Steel dust and oil mist must stay out of a pocket with sliding magnets, at the bolted joint between two aluminium housings 30 mm square; there is no pressure to hold. The seal lies in a cross-shaped recess 0.8 mm deep and 28.2 mm across both ways, its outer corners rounded 2.1 mm, with lands for the screws beginning 9.9 mm from each centre line and rounded 1.9 mm at their inner corners, round a pocket of 23.8 x 18.2 mm with 3.1 mm corners that must stay open. Two 2 mm dowels stand in the recess, 12.5 mm from the centre beyond the pocket's long sides, and the metal faces must close fully on the lands; 800 are needed a year.

With no pressure to hold, a soft sponge is enough, and it lets the metal faces close. This is closed-cell nitrile foam, 1.2 mm thick, which the 0.8 mm recess squeezes by a third.

- The outline follows the cross with 0.2 mm of play, so no edge is trapped on a screw land.
- The opening is 24.2 x 18.6 mm, 0.2 mm back from the pocket all round, so the foam starts clear of the moving parts.
- The dowels pass through notches 2.4 mm wide that are open to the outside. A closed hole would leave a rim of only 0.2 mm, which would tear. Inside each notch 2 mm of foam remains, so the ring round the pocket is unbroken.
- It is a flat shape, cut from sheet without a die.

The part in OpenSCAD (millimetres):

```openscad
// Gasket.

$fn = 96;

SCREW_AT = 11.8;
DOWEL = 2;
DOWEL_Y = 12.5;
DOWELS = [[0, -DOWEL_Y], [0, DOWEL_Y]];
POCKET = [23.8, 18.2];
POCKET_R = 3.1;
GASKET_T = 1.2;
GASKET_REACH = 14.1;
GASKET_PLAY = 0.2;
SCREW_LAND = 1.9;
GASKET_SEAT_R = 2.1;

// A cross with rounded corners; reach and arm are measured from the centre.
module cross_outline(reach, arm, inner_r, outer_r) {
    offset(r = outer_r) offset(delta = -outer_r)
        offset(r = -inner_r) offset(delta = inner_r)
            union() {
                square([2 * reach, 2 * arm], center = true);
                square([2 * arm, 2 * reach], center = true);
            }
}

// Between the four lands that the screws clamp.
module gasket_outline(play = 0) {
    cross_outline(GASKET_REACH - play, SCREW_AT - SCREW_LAND - play,
                  SCREW_LAND + play, GASKET_SEAT_R - play);
}

module rounded_rectangle(size, r) {
    offset(r = r)
        square([size[0] - 2 * r, size[1] - 2 * r], center = true);
}

// A slot from the dowel out through the edge of the gasket.
module dowel_slot() {
    hull()
        for (y = [-1, 1] * (GASKET_REACH - DOWEL_Y))
            translate([0, y])
                circle(d = DOWEL + 2 * GASKET_PLAY);
}

linear_extrude(GASKET_T)
    difference() {
        gasket_outline(GASKET_PLAY);
        rounded_rectangle([POCKET[0] + 2 * GASKET_PLAY, POCKET[1] + 2 * GASKET_PLAY],
                          POCKET_R + GASKET_PLAY);
        for (p = DOWELS)
            translate([p[0], sign(p[1]) * GASKET_REACH])
                dowel_slot();
    }
```
